Close the rear of a gantry pedestal, which is a welded box about 400 mm long, and give two neighbours a place to be screwed on. Quantity: 300 a year.

Distances run inwards from the pedestal's outer face, heights from the top of its sole plate. The sole is 19 thick, and its end face is where this part goes. After welding, a cutter mills a groove lengthwise under the sole, with its floor at −16, and must pass out below this part. The inner skirt's outer face is at 278 up to a height of 29, leans to 250 at 129 and goes straight up to the top at 151.

A bellows frame has three M4 screws at 47, 142 and 237, height 45. A cable tray has two M5 screws at 25 and 184, height 134. Nuts inside could not be reached later. A carriage that runs into its end buffer puts up to 8,000 N sideways on the box.

Screws that must hold without nuts call for threads in the plate itself. That sets the thickness: 5 mm gives the M5 tray screws one diameter of thread, and the M4 bellows screws need less. Strength would allow less. Even if this wall alone took 8,000 N at its top, it would see 8,000 × 151 / (5 × 250² / 6), about 23 MPa.

The outline follows the box: 278 wide at the foot, 250 at the top, with the skirt's slope between, so the edges meet for welding on both sides.

Its lower edge stops at −14, 2 mm above the groove's floor. That leaves 14 mm lapping the sole's end for the weld and lets the cutter run out without touching the wall.

The plate is S235, laser cut, then tapped in five places before welding. The pedestal is powder coated as a whole.

CAD program (build123d, mm):

```python
"""Pedestal back.

X counts from the middle of the machine and z from the floor: the pedestal's outer face is at x = 1114, with inwards toward -x,
and the top of its sole plate is at z = 786.
"""

from dataclasses import dataclass
from build123d import *

BED_TOP = 710
SHEET = 2
BRACKET = 3


@dataclass(frozen=True)
class Guide:
    """A profile rail and its ball block, to ISO 12090."""
    rail: tuple  # width, height, waist
    hole: tuple  # hole, counterbore, its depth
    height: float  # from the rail's seat to the block's top
    gap: float
    block: tuple  # width, length, length of the steel
    screws: tuple  # pitch along, pitch across, thread, depth
    oil: float  # from the block's middle to the oil port in the top of an end cap


GUIDE_25 = Guide((23, 22, 16.6), (7, 11, 9), 40, 5.5, (48, 84, 58), (35, 35, 6, 8), 35.5)
RAIL_BAR = ((-16, 24), 20)
Y_RAIL_Z = BED_TOP + RAIL_BAR[1]
WALL = 5
PEDESTAL_XS, PEDESTAL_Y, PEDESTAL_TOP = (836, 864, 1114), 200, 937
PEDESTAL_KNEES = (815, 915)
SOLE_Z = Y_RAIL_Z + GUIDE_25.height
COVER_Y = PEDESTAL_Y + WALL
FRAME_LIP = 12
Y_BELLOWS = [(-130, 715), (-130, 825), (130, 825), (130, 715)]  # crest of a fold
Y_BELLOWS_X = 972
UP = (0, 0, 1)
FRONT = (0, -1, 0)
BACK = (0, 1, 0)
RIGHT = (1, 0, 0)
THREAD_PITCH = {3: 0.5, 4: 0.7, 5: 0.8, 6: 1, 8: 1.25, 10: 1.5, 12: 1, 14: 1, 16: 1.5, 22: 1.5, 24: 3}


def seats(way, xs, ys, zs):
    """A grid of places that look along way."""
    xs, ys, zs = (v if isinstance(v, (list, tuple)) else [v] for v in (xs, ys, zs))
    return [Plane((x, y, z), z_dir=way).location for x in xs for y in ys for z in zs]


def row(count, pitch, middle=0):
    return [middle + (k - (count - 1) / 2) * pitch for k in range(count)]


def on(frames, places):
    return [frame * place for frame in (frames if isinstance(frames, list) else [frames]) for place in places]


def frame_seats(crest):
    return seats(UP, row(3, 95), max(z for _, z in crest) + FRAME_LIP / 2, SHEET)


X_TRAY_SEATS = seats(BACK, (25, 184, PEDESTAL_XS[2] - 184, PEDESTAL_XS[2] - 25), COVER_Y + BRACKET, 920)
Y_FRAME = Plane((Y_BELLOWS_X, 0, 0), RIGHT, FRONT).location  # an end frame that looks to the front
CUT = Mode.SUBTRACT
UNDER_FACE = (Align.CENTER, Align.CENTER, Align.MAX)


def across(y):
    """The x-z plane at y; it looks to the front."""
    return Plane.XZ.offset(-y)


def prism(plane, depth, corners, radius=0, mode=Mode.ADD):
    with BuildSketch(plane) as outline:
        Polygon(*corners, align=None)
        if radius:
            fillet(outline.vertices(), radius)
    extrude(outline.sketch, depth, dir=plane.z_dir, mode=mode)


def drill(places, d, depth):
    with Locations(*places):
        Cylinder(d / 2, depth, align=UNDER_FACE, mode=CUT)


def tap(places, thread, depth, blind=False):
    """Depth counts from the screw's seat; a blind hole is drilled three pitches further."""
    drill(places, thread, depth)
    if blind:
        drill(places, round(thread - THREAD_PITCH[thread], 1), depth + 3 * THREAD_PITCH[thread])


def skirt_line(bottom):
    foot, waist, _ = PEDESTAL_XS
    return [(foot, bottom), (foot, PEDESTAL_KNEES[0]), (waist, PEDESTAL_KNEES[1]), (waist, PEDESTAL_TOP)]


def pedestal_wall():
    bottom = SOLE_Z + 2  # clear of the cutter that mills the sole's groove
    prism(across(WALL / 2), WALL, skirt_line(bottom) + [(PEDESTAL_XS[2], PEDESTAL_TOP), (PEDESTAL_XS[2], bottom)])
    tap(on(Pos(0, -WALL / 2) * Y_FRAME, frame_seats(Y_BELLOWS)), 4, 10)


with BuildPart() as part:
    pedestal_wall()
    tap(on(Pos(0, WALL / 2 - COVER_Y), X_TRAY_SEATS[2:]), 5, 10)

result = part.part
```
